Arcs in a vacuum interrupter throw off metal vapour, which must not settle on the thin bellows round the moving stem. The same piece also screens the fixed end.

- It sits on a 28 mm stem, against a shoulder of 35 mm, and is brazed there.
- The bellows, 48 mm outside and 36 mm bore, is brazed to its underside. It is 43 mm long with the contacts open; at least its upper third should be covered.
- A cylindrical screen of 70 mm bore surrounds it. Keep 8 mm of vacuum to that screen.
- There is air inside the bellows and vacuum outside it, so the floor and its joints must be gas-tight at 0.1 N/mm².
- It must stand vacuum brazing and give off no gas.

Two go into each interrupter: 12,000 a year.

This is a hood that also forms part of the vacuum wall, so I want it in one piece without a seam. I draw it from 1 mm stainless 304L, which stands brazing and is clean in vacuum.

The outside is 53 mm. That leaves 8.5 mm to the surrounding screen, and inside the 51 mm bore 1.5 mm all round the bellows. A height of 20 mm covers nearly half of the open bellows. The 28 mm hole centres the hood on the stem, and the flat floor lies against the shoulder, with the bellows brazed to its other face.

The blank is about 81 mm, a ratio of 1.6, which this steel takes in one draw with a 2.5 mm outer corner. Piercing the hole and tumbling the edges finish it. Since nothing in it belongs to one end only, the fixed stem uses the same hood.

CAD program (build123d, mm):

```python
"""Bellows shield, drawn upside down: the face on z = 0 lies against the stem's shoulder, and the bellows is brazed to the floor's inner face."""

import math
from build123d import *

def polar(radius, angle, centre=(0, 0)):
    return (centre[0] + radius * math.cos(math.radians(angle)), centre[1] + radius * math.sin(math.radians(angle)))


def heading(a, b):
    return math.degrees(math.atan2(b[1] - a[1], b[0] - a[0]))


STEM_D = 28
HOOD_D, HOOD_H, HOOD_T, HOOD_R = 53, 20, 1, 2.5
HOOD = (HOOD_D, HOOD_H, HOOD_T, HOOD_R, STEM_D)


def outline(*rounds):
    """A face of straight lines and arcs, led anticlockwise round (centre, radius) pairs: 0 is a corner, negative a hollow."""
    ways = []
    for (a, from_r), (b, to_r) in zip(rounds, rounds[1:] + rounds[:1]):
        lean = (from_r - to_r) / math.dist(a, b)
        ways.append(heading(a, b) - 90 + (math.copysign(90, lean) if abs(lean) > 1 - 1e-9 else math.degrees(math.asin(lean))))
    edges = []
    for k, (centre, radius) in enumerate(rounds):
        if radius:
            turn = (ways[k] - ways[k - 1]) % math.copysign(360, radius)
            edges.append(Edge.make_three_point_arc(*(polar(radius, ways[k - 1] + share * turn, centre) for share in (0, 0.5, 1))))
        next_centre, next_radius = rounds[(k + 1) % len(rounds)]
        start, end = polar(radius, ways[k], centre), polar(next_radius, ways[k], next_centre)
        if math.dist(start, end) > 1e-6:
            edges.append(Edge.make_line(start, end))
    return Face(Wire(edges))


def folded(corners, thickness, radius):
    """The section of bent sheet that lies to the left of a line of corners."""
    near, far = [(corners[0], 0)], [(polar(thickness, heading(*corners[:2]) + 90, corners[0]), 0)]
    for a, b, c in zip(corners, corners[1:], corners[2:]):
        turn = (heading(b, c) - heading(a, b) + 180) % 360 - 180
        face = radius + thickness if turn > 0 else -radius
        centre = polar(face / math.cos(math.radians(turn / 2)), heading(a, b) + 90 + turn / 2, b)
        near.append((centre, face))
        far.append((centre, thickness - face))
    return outline(*near, (corners[-1], 0), (polar(thickness, heading(*corners[-2:]) + 90, corners[-1]), 0), *far[::-1])


def drawn_cup(diameter, high, wall, radius, hole):
    """A drawn cup on its pierced bottom."""
    with BuildPart() as cup:
        with BuildSketch(Plane.XZ):
            add(folded([(hole / 2, 0), (diameter / 2, 0), (diameter / 2, high)], wall, radius - wall))
        revolve(axis=Axis.Z)
    return cup.part


result = drawn_cup(*HOOD)
```
